The rear tyres help to drive a 24 kg robot mower up wet grass banks of 70%, and hold its tail while the nose slides round on gentler ground. Each carries up to 70 N and passes 5.6 N m steadily, 12 at peak.

The tyre rolls at 100 mm radius. It slides onto a plastic rim from outboard. Taking z outboard from the hub's joint plane, the rim's seat runs from z = −32, where its radius is 84.8 and a lip stops the tyre, to z = 37, where it is 84. Twelve keys stand on the seat, 30° apart, the first at 7.5°. They stop at z = 31, where they are 2 mm wide and reach a radius of 85.8; at the inboard end they are 3.6 wide and reach 86.6.

Expect soil, sun and paving. 40,000 a year.

On a wet bank a smooth tread would ride on the grass, so the tyre needs tall studs that press through to the soil. Natural rubber, moulded solid, gives grip and bends without tearing. At this load it needs no air.

The band is 5.2 to 6 mm thick on the rim, up to a radius of 90. Studs fill the last 10 mm. Each tapers from about 12 × 10 mm at its foot to 4.8 × 5.2 at its tip: stiff at the root, easy to pull from the mould, and small enough to sink in. Three tips share 70 N over 75 mm², about 0.9 MPa.

There are 24 rows, alternately of three and four studs, so each row bites between the tracks of the one before. That makes 84 studs. Twelve grooves in the bore fit the rim's keys and carry the torque; glue keeps the tyre from creeping off.

The model, in CadQuery:

```python
"""Tyre."""

import math
import cadquery as cq

SLIGHT = 0.7  # draft of ribs, bosses and cores
WHEEL_R = 100
RIM_R, TYRE_R, TYRE_Z, STUD_ROWS = 84, 90, (-32, 37), 24


def tan(degrees):
    return math.tan(math.radians(degrees))


def rib(r0, r1, root, tip, thickness=2.0):
    """A drafted radial rib on +x from r0 to r1; the thickness is that at its tip."""
    spread = 2 * abs(tip - root) * tan(SLIGHT)
    return (
        cq.Workplane("XY", origin=((r0 + r1) / 2, 0, root))
        .rect(r1 - r0 + spread, thickness + spread)
        .workplane(offset=tip - root)
        .rect(r1 - r0, thickness)
        .loft(ruled=True)
    )


def stud(z):
    """A tapered stud on +x at height z."""
    return (
        cq.Workplane("YZ", origin=(TYRE_R - 1, 0, z))
        .rect(12.6, 10.2)
        .workplane(offset=WHEEL_R - TYRE_R + 1)
        .rect(4.8, 5.2)
        .loft(ruled=True)
    )


z0, z1 = TYRE_Z
middle, pitch = (z0 + z1) / 2, 19

studs = cq.Workplane("XY")
for row in range(STUD_ROWS):
    for k in (-1.5, -0.5, 0.5, 1.5) if row % 2 else (-1, 0, 1):
        studs.add(stud(middle + k * pitch).rotate((0, 0, 0), (0, 0, 1), row * 360 / STUD_ROWS))

keys = cq.Workplane("XY")
for k in range(12):
    keys.add(rib(RIM_R - 1, RIM_R + 1.8, z0 - 1, z1 - 6, 2).rotate((0, 0, 0), (0, 0, 1), 30 * k + 7.5))

tyre = (
    cq.Workplane("XZ")
    .polyline([(RIM_R + 0.8, z0), (TYRE_R - 1, z0), (TYRE_R, z0 + 0.5), (TYRE_R, z1 - 0.5), (TYRE_R - 1, z1), (RIM_R, z1)])
    .close()
    .revolve(360, (0, 0), (0, 1))
    .union(studs)
    .cut(keys)  # keyed to the rim
)

result = tyre
```
